- Second shaft of a drive wheel's gearing: takes torque from a large gear and drives an internal gear in the wheel.
- Stations in mm along the shaft from the tread's middle, brake side negative.
- Bearing 16008 (40 × 68 × 9): −91 to −82.
- Large gear: bore 36, −80 to −62, with a round-ended key 10 × 8 × 16.
- Bearing 6007 (35 × 62 × 14): −62 to −48.
- Internal gear: module 2, 90 teeth, 20°, shift 0.35, −31 to −11, centre distance 77. A wheel bearing starts at −9.
- The shaft is pressed in from the brake side, through gear and 6007 already in place.
- Torque 23.5 N m at motor peak, 39.4 N m in an emergency stop; 609 rpm, in grease.
- 600 a year.

Everything must pass in from one end, so after the collar the seats and the pinion get smaller toward the wheel: 36 for the gear, 35 for the bearing, 31.4 over the pinion's teeth. The pinion therefore slips through the 6007. A 46 mm collar, 2 mm wide, separates gear and front bearing.

The internal gear and 77 mm centres fix 13 teeth. A shift of 0.35 keeps so small a pinion from being undercut. It is cut on the shaft itself, since a separate pinion would have little wall over a keyway.

The pinion overhangs its bearing. In an emergency stop the tooth load is 39.4 / 0.013 / cos 20° = 3.2 kN, 27.5 mm from the bearing's face. On the 22 mm neck that makes about 85 MPa. The neck lies just under the 22.4 mm tooth root, so the hob can run out.

16MnCr5 gives hard teeth on a tough core. The shaft is turned, keyseated, hobbed and case hardened; its three seats are then ground in one holding so that they run true to each other. Flat ends would give the grinder nothing to hold it by, so each has a 60° centre hole, 8 mm across, with a 4 mm pilot that clears the centre's tip. In a sharp corner beside the collar the grinding wheel's edge would leave a fillet, and the 16008's corner has room for only 0.3 mm. So there is a relief groove, 1.5 mm wide and 0.3 mm deep, on both sides of the collar. A groove of 1 mm would end just where the keyseat begins, at −79, and leave a feather edge; at 1.5 mm the two run into each other. The front bearing keeps 7 mm of seat.

The part in FreeCAD (millimetres):

```python
"""Countershaft."""

import math
import FreeCAD as App
import Part
from FreeCAD import Vector

KEYS = {5: (5, 3, 2.3), 6: (6, 3.5, 2.8), 8: (7, 4, 3.3), 10: (8, 5, 3.3)}  # DIN 6885 by width: height, depth in the shaft, depth in the hub
LEAD_IN = 0.5
SLIP = 0.04  # half of it comes off the diameter of the gear's seat
SEAT = 0.01  # on the diameter of a shaft in a ball bearing, k6
BACKLASH = 0.1  # off each tooth
PRESSURE_ANGLE = 20
MODULE = 2
PINION_TEETH = 13
SHIFT = 0.35
PINION_TIP_R = MODULE * (PINION_TEETH / 2 + 1 + SHIFT)
INTERNAL_TO = -11
LARGE_FROM = -80
LARGE_HUB_TO = -62
LARGE_BORE = 36
NECK_R = 11  # run-out of the hob
INNER_BEARING, OUTER_BEARING = (35, 62, 14), (40, 68, 9)  # 6007 and 16008: bore, outside diameter, width
INNER_BEARING_TO = LARGE_HUB_TO + INNER_BEARING[2]
COLLAR_FROM, COLLAR_R = -82, 23
OUTER_BEARING_AT = COLLAR_FROM - OUTER_BEARING[2]
COUNTER_TEETH_FROM = -30
COUNTER_KEY = (10, 16)
RELIEF = (1.5, 0.3)  # for the grinding wheel, on both sides of the collar: width, depth; it runs into the keyseat's end
CENTRE_HOLE = [(0, 9.2), (2, 8), (2, 2 * math.sqrt(3)), (4, 0)]  # radius, depth: 60° cone and its pilot


def polar(radius, angle):
    return Vector(radius * math.cos(math.radians(angle)), radius * math.sin(math.radians(angle)), 0)


def chamfered(points):
    """An outline of (x, y) corners; (x, y, c) is a corner broken by c."""
    out = []
    for k, point in enumerate(points):
        if len(point) == 2:
            out.append(point)
            continue
        for other in (points[k - 1], points[(k + 1) % len(points)]):
            share = point[2] / math.dist(point[:2], other[:2])
            out.append((point[0] + (other[0] - point[0]) * share, point[1] + (other[1] - point[1]) * share))
    return out


def section(points):
    """Half section (radius, height) of a round piece."""
    corners = [Vector(r, 0, z) for r, z in chamfered(points)]
    return Part.Face(Part.makePolygon(corners + corners[:1]))


def flank(module, count, shift, thinning, radius):
    """Half the angle that an involute tooth spans at this radius."""
    involute = lambda angle: math.tan(angle) - angle
    pressure, pitch_r = math.radians(PRESSURE_ANGLE), module * count / 2
    thick = module * (math.pi / 2 + 2 * shift * math.tan(pressure)) - thinning
    return math.degrees(thick / (2 * pitch_r) + involute(pressure) - involute(math.acos(min(1, pitch_r * math.cos(pressure) / radius))))


def teeth(module, count, shift=0, thinning=BACKLASH, root=None, tip=None):
    """Outline of a spur gear with a tooth on +X."""
    pitch_r = module * count / 2
    root, tip = root or pitch_r + module * (shift - 1.25), tip or pitch_r + module * (shift + 1)
    foot = max(root, pitch_r * math.cos(math.radians(PRESSURE_ANGLE)))
    side = [(r, flank(module, count, shift, thinning, r)) for r in (foot, 0.55 * foot + 0.45 * tip, tip)]
    rise, fall = ([polar(r, way * angle) for r, angle in side] for way in (-1, 1))
    start, end = polar(root, -side[0][1]), polar(root, side[0][1])
    tooth = [Part.Arc(*rise), Part.Arc(rise[2], Vector(tip, 0, 0), fall[2]), Part.Arc(fall[2], fall[1], fall[0])]
    if foot > root:
        tooth = [Part.LineSegment(start, rise[0]), *tooth, Part.LineSegment(fall[0], end)]
    tooth.append(Part.LineSegment(end, polar(root, 360 / count - side[0][1])))
    edges = [curve.toShape().rotated(Vector(0, 0, 0), Vector(0, 0, 1), 360 * k / count) for k in range(count) for curve in tooth]
    return Part.Face(Part.Wire(edges))


def keyseat(shaft_d, key, middle):
    """The floor of a keyseat on the +X side of a shaft."""
    x = shaft_d / 2 - KEYS[key[0]][1]
    r = key[0] / 2
    low, high = middle - key[1] / 2 + r, middle + key[1] / 2 - r
    return Part.Face(Part.Wire([
        Part.LineSegment(Vector(x, r, low), Vector(x, r, high)).toShape(),
        Part.Arc(Vector(x, r, high), Vector(x, 0, high + r), Vector(x, -r, high)).toShape(),
        Part.LineSegment(Vector(x, -r, high), Vector(x, -r, low)).toShape(),
        Part.Arc(Vector(x, -r, low), Vector(x, 0, low - r), Vector(x, r, low)).toShape(),
    ]))


JOURNAL, FRONT_JOURNAL = (INNER_BEARING[0] + SEAT) / 2, (OUTER_BEARING[0] + SEAT) / 2
GEAR_SEAT_R = LARGE_BORE / 2 - SLIP / 4
COUNTERSHAFT = [*[(r, OUTER_BEARING_AT + depth) for r, depth in CENTRE_HOLE], (FRONT_JOURNAL, OUTER_BEARING_AT, LEAD_IN),
                (FRONT_JOURNAL, COLLAR_FROM - RELIEF[0]), (FRONT_JOURNAL - RELIEF[1], COLLAR_FROM - RELIEF[0]), (FRONT_JOURNAL - RELIEF[1], COLLAR_FROM), (COLLAR_R, COLLAR_FROM),
                (COLLAR_R, LARGE_FROM), (GEAR_SEAT_R - RELIEF[1], LARGE_FROM), (GEAR_SEAT_R - RELIEF[1], LARGE_FROM + RELIEF[0]), (GEAR_SEAT_R, LARGE_FROM + RELIEF[0]),
                (GEAR_SEAT_R, LARGE_HUB_TO - LEAD_IN), (JOURNAL, LARGE_HUB_TO), (JOURNAL, INNER_BEARING_TO, 1), (NECK_R, INNER_BEARING_TO, 1.5),
                (NECK_R, COUNTER_TEETH_FROM), (PINION_TIP_R, COUNTER_TEETH_FROM), (PINION_TIP_R, INTERNAL_TO, LEAD_IN),
                *[(r, INTERNAL_TO - depth) for r, depth in reversed(CENTRE_HOLE)]]
COUNTER_KEY_AT = (LARGE_FROM + LARGE_HUB_TO) / 2


def tooth_gaps(module, count, shift, low, high):
    """What the hob takes away, between the heights low and high."""
    blank = Part.makeCylinder(module * (count / 2 + 2 + shift), high - low, Vector(0, 0, low))
    gear = teeth(module, count, shift, tip=module * (count / 2 + 1.05 + shift)).extrude(Vector(0, 0, high - low))
    return blank.cut(gear.translated(Vector(0, 0, low)))


shaft = section(COUNTERSHAFT).revolve(Vector(0, 0, 0), Vector(0, 0, 1), 360)
shaft = shaft.cut(tooth_gaps(MODULE, PINION_TEETH, SHIFT, COUNTER_TEETH_FROM, INTERNAL_TO))
shaft = shaft.cut(keyseat(LARGE_BORE, COUNTER_KEY, COUNTER_KEY_AT).extrude(Vector(KEYS[COUNTER_KEY[0]][0], 0, 0)))

result = shaft.removeSplitter()
Part.show(result)
```
